On the cabin's right side wall sits a housing for two range sensors and a signal light. Datum: a point on the wall's outer face; "up" runs along the wall.

The wall is 3 mm thick, with two 4 mm screw holes, 50 mm below and 2 mm above the datum, reached only from inside the cabin. A 30 mm cable hole lies 26 mm below it.

The sensors, 16 x 38 x 10 mm, look forward and rearward, each turned about 25° outward, and sit level with the cable hole. Each looks through a dark pane of 22 x 62 mm. The light, 76 x 24 mm, has to be seen from the side and from above, through a 92 x 24 mm lens. Panes and lens are glued on from outside.

The housing may stand out 60 mm at most, or it will touch walls before the robot's base does. It gets brushed by luggage. We need 3,000 a year.

Everything inside is light and glued in place, so the housing only has to give each unit a face at the right angle. It is a cap, injection-moulded in ABS with 2.5 mm walls and pulled straight off the cabin's wall.

It stands out 50 mm. Its ends lean in by 24 mm over that height, which turns the sensors outward by about 25°. The upper shoulder slopes, so the light shows both upward and sideways. The light's slot, 70 x 12 mm, is cut along the pull and needs no slide. The two sensor ports, 30 x 9 mm, face fore and aft and take one slide each.

Two posts inside reach from the wall to the outer face. Their first 20 mm are bored to clear a screw, and a 2.8 mm pilot follows. A 32 mm screw through the wall thus bites over its last 9 mm, deep in the cap, and no screw shows outside. The edges round the outer face are rounded to 6 mm.

CAD program (CadQuery, mm):

```python
"""Right pod. The origin is the datum on the wall; x points to the robot's rear, y up the wall and z outward."""

from math import radians, tan
import cadquery as cq

SIDES = (-1, 1)
DRAFT = 0.6
BOSS_D = 7
BOSS_PILOT = 2.8
POD_H = 50
POD_FOOT, POD_FACE, POD_RAKE = (70, -78, 84), (46, -66, 16), 15  # half length, bottom, top at the middle
POD_WALL, POD_BOSSES, POD_COUNTERBORE, POD_WINDOW_Z = 2.5, [(0, -50), (0, 2)], 20, -26
POD_DIMPLE = (0, -12)


def cones(z, centres, d, length, draft=DRAFT):
    """Drafted posts that grow from d at height z."""
    cone = cq.Solid.makeCone(d / 2, d / 2 + length * tan(radians(draft)), length)
    return cq.Workplane("XY", origin=(0, 0, z)).pushPoints(centres).eachpoint(lambda loc: cone.moved(loc), True)


def tapered(plane, w, h, r, height, draft=1):
    """A rounded block that narrows away from the plane."""
    less = abs(height) * tan(radians(draft))
    near = cq.Sketch().rect(w, h).vertices().fillet(r)
    far = cq.Sketch().rect(w - 2 * less, h - 2 * less).vertices().fillet(r - less)
    return cq.Workplane(plane).placeSketch(near, far.moved(cq.Location((0, 0, height)))).loft(ruled=True)


def pod_body(inset=0):
    rake = tan(radians(POD_RAKE))
    sections = []
    for z, r in ((0, 16), (POD_H - inset, 12)):
        half, low, high = (a + (b - a) * z / POD_H for a, b in zip(POD_FOOT, POD_FACE))
        half, low, high = half - 1.1 * inset, low + inset, high - 1.7 * inset
        points = [(-half, low), (half, low), (half, high + half * rake), (-half, high - half * rake), (-half, low)]
        section = cq.Sketch().polygon(points).vertices().fillet(r - inset)
        sections.append(section.moved(cq.Location((0, 0, z))))
    return cq.Workplane("XY").placeSketch(*sections).loft(ruled=True).faces(">Z").edges().fillet(6 - inset)


def pod_port(end):
    plane = cq.Plane((end * 40, POD_WINDOW_Z, 0.6 * POD_H), (0, 1, 0), (end, 0, 0))
    return tapered(plane, 30, 9, 3, 80, -1)


def make_right_pod():
    part = (
        pod_body()
        .cut(pod_body(POD_WALL))
        .union(cones(0, POD_BOSSES, BOSS_D, POD_H - 1))
        .cut(cones(0, POD_BOSSES, 4.2, POD_COUNTERBORE, -DRAFT))
        .cut(cones(POD_COUNTERBORE, POD_BOSSES, BOSS_PILOT, POD_H - POD_WALL - POD_COUNTERBORE, -DRAFT))
    )
    for end in SIDES:
        part = part.cut(pod_port(end))
    part = part.cut(cones(POD_H - 0.8, [POD_DIMPLE], 15, 1, 45))

    light_y = POD_FOOT[2] - 0.55 * (POD_FOOT[2] - POD_FACE[2])
    light = (
        cq.Workplane("XY", origin=(0, light_y, 0))
        .transformed(rotate=(0, 0, POD_RAKE))
        .rect(70, 12)
        .extrude(POD_H)
    )
    return part.cut(light)


result = make_right_pod()
```
